Ultrasonic discs in a round basin throw up small fountains, and their splashes must stay out of the 48 mm fog duct above the basin's centre and out of the air riser, while 26 m³/h of foggy air gets by. With the origin on the basin's axis at the level of three downward-facing bosses for 3.5 mm tapping screws, which stand at (94, 0), (-47, 81) and (-47, -81), the fountains rise at x = ±19 and y = 0 and ±42 from liquid 40 mm below, each from a 20 mm disc, the riser, 51 mm across, ends 9 mm below at (-76, 0), and the basin's wall stands at 121 mm radius. The liquid holds dilute peroxide or hypochlorous acid; 1,000 a year.

Polypropylene withstands both liquids, and a flat plate is enough, so the baffle is cut from 2 mm PP sheet on a steel-rule die.

Its body is a triangle with a tip at each boss. The sides pass 56 mm from the axis, which puts all six discs under it, the outer ones just covered. Round the triangle about 27,000 mm² stay open, some 15 times the duct's area, so the fog passes slowly and splashes can fall back.

A tongue 60 mm wide runs out to x = -108 and roofs the riser, overlapping its rim by 4.5 mm at the sides and 6.5 mm at the end. The plate hangs under the bosses, so 7 mm remain above the riser's mouth for the air to leave sideways.

All corners are rounded to 9 mm. At the tips that centres the curve on the screw, with 7 mm of sheet round each 3.9 mm hole.

The model, in CadQuery:

```python
"""Baffle. z = 0 is its underside; its top, at z = 2, lies against the bosses."""

import math
import cadquery as cq


def around(r, azimuth):
    return r * math.sin(math.radians(azimuth)), -r * math.cos(math.radians(azimuth))


CLEAR = {3: 3.4, 3.5: 3.9, 4: 4.5, 5: 5.5, 6: 6.6, 8: 9}  # clearance holes
BAFFLE_R = 112
BAFFLE_CORNER = 9
BAFFLE_T = 2
BAFFLE_TIPS, BAFFLE_SCREWS = ([around(r, a) for a in (330, 90, 210)] for r in (BAFFLE_R, BAFFLE_R - 2 * BAFFLE_CORNER))
HOOD_X, HOOD_HALF = -108, 30  # the baffle's tongue roofs the riser
BAFFLE_OUTLINE = BAFFLE_TIPS + [(-BAFFLE_R / 2, HOOD_HALF), (HOOD_X, HOOD_HALF), (HOOD_X, -HOOD_HALF), (-BAFFLE_R / 2, -HOOD_HALF)]


baffle = (
    cq.Workplane("XY")
    .polyline(BAFFLE_OUTLINE)
    .close()
    .extrude(BAFFLE_T)
    .edges("|Z")
    .fillet(BAFFLE_CORNER)
    .faces(">Z")
    .workplane(origin=(0, 0, 0))
    .pushPoints(BAFFLE_SCREWS)
    .hole(CLEAR[3.5])
)

result = baffle
```
